A dosing robot's lift rises through its deck, above the electronics. Spilt liquid must not follow it down. Datum: the deck's centre, on its top; y to the rear, mm.
- The deck's opening is 75 wide and runs from y = 8 to the rear edge at 103.
- The lift, 72 wide with its front at y = 16, travels 40 vertically. Its rail, 9 wide, stands forward to y = 9.5.
- The deck has M2.5 threads at (±42.5, 50).
- A 50 ml tube may tip over; about 140 cm² of deck lies free.
- The nozzle parks above (21.4, 10.6) or (-21.4, 10.6) and may drip. Drips should end where they can be wiped up.
- Keep clear of a guide pin that reaches y = 3.1, wash seats from x = 65, and an arm passing 20 above the deck.
- No load but wiping, with ethanol or dilute bleach.
- Yearly need: 300.

The opening needs a dam on three sides, and a roof over the gap in front of the lift. One U-shaped piece does both. It is milled from 8 mm aluminium 6061-T6, then polished and nickel-plated against bleach.

50 ml over 140 cm² stands 3.6 mm deep, so a rim 8 mm high has more than twice the height needed. The legs are 9.5 mm wide, with room for countersunk M2.5 screws. The two screws hold the rim but don't seal it: a spill would creep under the metal, above all under the front bar, far from both. So the rim is bedded on an unbroken film of silicone sealant wherever it meets the deck.

The front bar reaches back to y = 14.6, which leaves 1.4 mm to the lift. A notch 10.2 mm wide lets the rail pass with 0.6 mm at each side.

Two troughs in the bar, 31 x 6 mm and 6 deep, lie under the parking places. A 4 mm spout leads from each to the front. The floors are level, so single drips stay in the trough, where a swab reaches them; only when more gathers does it run out onto the deck, to be wiped up there. The wall towards the lift keeps its full height. Inside corners of 1.6 mm radius suit a 3 mm cutter.

The model, in FreeCAD:

```python
"""Deck rim. Keeps spills out of the lift's opening, and roofs the slot in front of the lift."""

import FreeCAD as App
import Part
from FreeCAD import Vector

SIDES = (-1, 1)
CLEAR = {1.6: 1.8, 2: 2.4, 2.5: 2.9, 3: 3.4, 4: 4.5, 5: 5.5}
SUNK_HEAD = 2.24  # times the thread
DEPTH = 206
OPENING_W = 75
CURB_W, CURB_FRONT, CURB_INSIDE, CURB_H, CURB_SCREWS = 94, 3.5, 14.6, 8, [(side * 42.5, 50) for side in SIDES]  # the rim round the opening
TROUGH, TROUGHS = (31, 6, 6), [(side * 21.4, 10.6) for side in SIDES]  # they take a parked nozzle's drips
SLIDE_Y = 16
RAIL_H = 6.5


def rounded_box(width, depth, height, radius, x, y, z=0):
    """A box with rounded upright edges; x and y are its middle, z is its underside."""
    box = Part.makeBox(width, depth, height, Vector(x - width / 2, y - depth / 2, z))
    upright = [e for e in box.Edges if e.BoundBox.ZLength > height / 2]
    return box.makeFillet(radius, upright)


def countersunk(d, depth, x, y, top):
    """A screw's hole, down from the top."""
    sink = (SUNK_HEAD * d - CLEAR[d]) / 2
    hole = Part.makeCylinder(CLEAR[d] / 2, depth, Vector(x, y, top - depth))
    head = Part.makeCone(CLEAR[d] / 2, SUNK_HEAD * d / 2, sink, Vector(x, y, top - sink))
    return hole.fuse(head)


rim = rounded_box(CURB_W, DEPTH / 2 - 1 - CURB_FRONT, CURB_H, 6, 0, (CURB_FRONT + DEPTH / 2 - 1) / 2)
rim = rim.cut(rounded_box(OPENING_W, DEPTH, CURB_H, 1.6, 0, CURB_INSIDE + DEPTH / 2))
rim = rim.cut(rounded_box(10.2, 2 * RAIL_H + 3, CURB_H, 1.6, 0, SLIDE_Y))  # the rail passes

for x, y in TROUGHS:
    floor = CURB_H - TROUGH[2]
    rim = rim.cut(rounded_box(*TROUGH, 1.6, x, y, floor))
    rim = rim.cut(Part.makeBox(4, CURB_INSIDE, TROUGH[2], Vector(x - 2, y - CURB_INSIDE, floor)))  # a spout onto the deck

for x, y in CURB_SCREWS:
    rim = rim.cut(countersunk(2.5, CURB_H, x, y, CURB_H))

result = rim.removeSplitter()
Part.show(result)
```
